Under a floor-scrubbing robot, a scrubbing unit swings up and down on two pairs of parallel links, and this part holds the links' fixed ends below a 3 mm steel base plate. Measured down from the plate's underside, the two pivot axes lie at 28.5 and 78.5 mm, one above the other, across the robot. They use 8 mm pins. The upper links' outer faces are 187 mm apart and the lower links' inner faces 194.4 mm apart, both centred, and the part must stand between them on each side. The plate has two 5 mm locating holes in line with the pivots, 70 mm either side of the middle. If the unit catches on a sill it is pushed fore and aft with 290 N at floor level, 146 mm below the plate. It gets wet with detergent; 2,000 are needed a year.

Each side leaves 3.7 mm between upper and lower links, so a 3 mm cheek fits with 0.7 mm of play. One U of 3 mm S355, laser-cut and bent, gives both cheeks and the web that is welded to the plate, without a joint between them. The two 5 mm holes pin it in place for welding.

At a catch each cheek takes 145 N. Down to the web that is 145 x 143 = 20.7 N m. The cheek is 33 mm deep there, so 3 x 33² / 6 = 544 mm³ and 38 MPa. Across the upper pin hole it is about 43 MPa. Both are little for this steel. Lower down the moment falls, so the front edge tapers away.

The pin holes are reamed to 8.2 mm, since slack here becomes tilt of the scrubbing unit. Powder coat keeps the detergent off, with the holes masked. Their bores stay bare steel and would rust, so they get waterproof grease as the pins go in.

The model, in build123d:

```python
"""Link hanger. The floor is z = 0 and the plate's underside z = 146; the pivots lie at y = 79, and the front is -y."""

import math
from build123d import *

DRAFT = 1
PLATE = 3
SIDES = (1, -1)
CHASSIS_Z = 149
UNDER_Z = CHASSIS_Z - PLATE
JIG_PIN = 5
HANGER_JIG_X = 70
CARRIER_X = 97
LINK_L = 80
LIFT = 25
PIN_Y = 0
PIN_Z = (55, 105)
PIN_D = 8
PLAY = 0.2
LINK_ANGLE = math.degrees(math.asin(LIFT / 2 / LINK_L))
HANGER_Y = PIN_Y + LINK_L * math.cos(math.radians(LINK_ANGLE))
X, Y, Z = Vector(1, 0, 0), Vector(0, 1, 0), Vector(0, 0, 1)
ADD, CUT, KEEP = Mode.ADD, Mode.SUBTRACT, Mode.INTERSECT
STANDING = (Align.CENTER, Align.CENTER, Align.MIN)
ALL = (-700, 700)


def lean(height, angle=DRAFT):
    return height * math.tan(math.radians(angle))


def pair(about, dx=0, dy=0):
    return [(about[0] + s * dx, about[1] + s * dy) for s in SIDES]


def facing(at, way, across=None):
    """The plane at a point that looks along a way."""
    way = Vector(way).normalized()
    across = Vector(across or (Y if abs(way.X) > 0.9 else X))
    return Plane(at, across - way * across.dot(way), way)


def pegs(points, way, d, length, draft=0, mode=ADD):
    """Round bosses, d across at their roots."""
    with Locations(*[facing(p, way).location for p in points]):
        if draft:
            Cone(d / 2, d / 2 - lean(length, draft), length, align=STANDING, mode=mode)
        else:
            Cylinder(d / 2, length, align=STANDING, mode=mode)


def holes(points, way, d, depth, draft=0):
    pegs(points, way, d, depth, draft, CUT)


def level(points, z):
    return [(x, y, z) for x, y in points]


def abreast(points, x):
    return [(x, y, z) for y, z in points]


def drawn(sketch, plane, height, draft=0, mode=ADD):
    """A sketch on that plane, extruded with draft."""
    solid = Solid.extrude(sketch.face(), plane.z_dir * height)
    if draft:
        walls = [f for f in solid.faces() if abs(f.normal_at().dot(plane.z_dir)) < 0.01]
        solid = solid.draft(walls, plane, draft if height > 0 else -draft)
    add(solid, mode=mode)


def outline(plane, corners):
    """A closed sketch through corners (u, v) or (u, v, radius)."""
    if sum(a[0] * b[1] - a[1] * b[0] for a, b in zip(corners, [*corners[1:], corners[0]])) < 0:
        corners = corners[::-1]
    with BuildSketch(plane, mode=Mode.PRIVATE) as sketch:
        Polygon(*[c[:2] for c in corners], align=None)
        for u, v, r in [c for c in corners if len(c) == 3 and c[2]]:
            fillet(sketch.vertices().sort_by_distance((u, v, 0))[0], r)
    return sketch.sketch


def prism(plane, corners, reach, mode=ADD, draft=0):
    """An outline, extruded between two offsets of its plane."""
    drawn(outline(plane.offset(reach[0]), corners), plane.offset(reach[0]), reach[1] - reach[0], draft, mode)


def folded(plane, path, t, reach):
    """Sheet of thickness t on the left of a path of square bends; the inside radius is t."""
    ways = [(Vector(b) - Vector(a)).normalized() for a, b in zip(path, path[1:])]
    near, far = [], []
    for point, before, after in zip(path, [ways[0], *ways], [*ways, ways[-1]]):
        turn = round(before.cross(after).Z)
        other = Vector(point) + Z.cross(before + after) * (t if turn else t / 2)
        near.append((*point, {1: 2 * t, -1: t, 0: 0}[turn]))
        far.append((other.X, other.Y, {1: t, -1: 2 * t, 0: 0}[turn]))
    prism(plane, near + far[::-1], reach)


HANGER_JIG = pair((0, HANGER_Y), HANGER_JIG_X)
HANGER_PINS = [(HANGER_Y, z + LIFT / 2) for z in PIN_Z]

with BuildPart() as hanger:
    folded(Plane.XZ, [(CARRIER_X, 40), (CARRIER_X, UNDER_Z), (-CARRIER_X, UNDER_Z), (-CARRIER_X, 40)], PLATE, ALL)
    prism(Plane.YZ, [(56, 150), (89, 150), (89, 56, 8), (68, 56, 8), (56, 110, 8)], ALL, KEEP)
    holes(abreast(HANGER_PINS, -CARRIER_X), X, PIN_D + PLAY, 2 * CARRIER_X)
    holes(level(HANGER_JIG, UNDER_Z), -Z, JIG_PIN, PLATE)

result = hanger.part
```
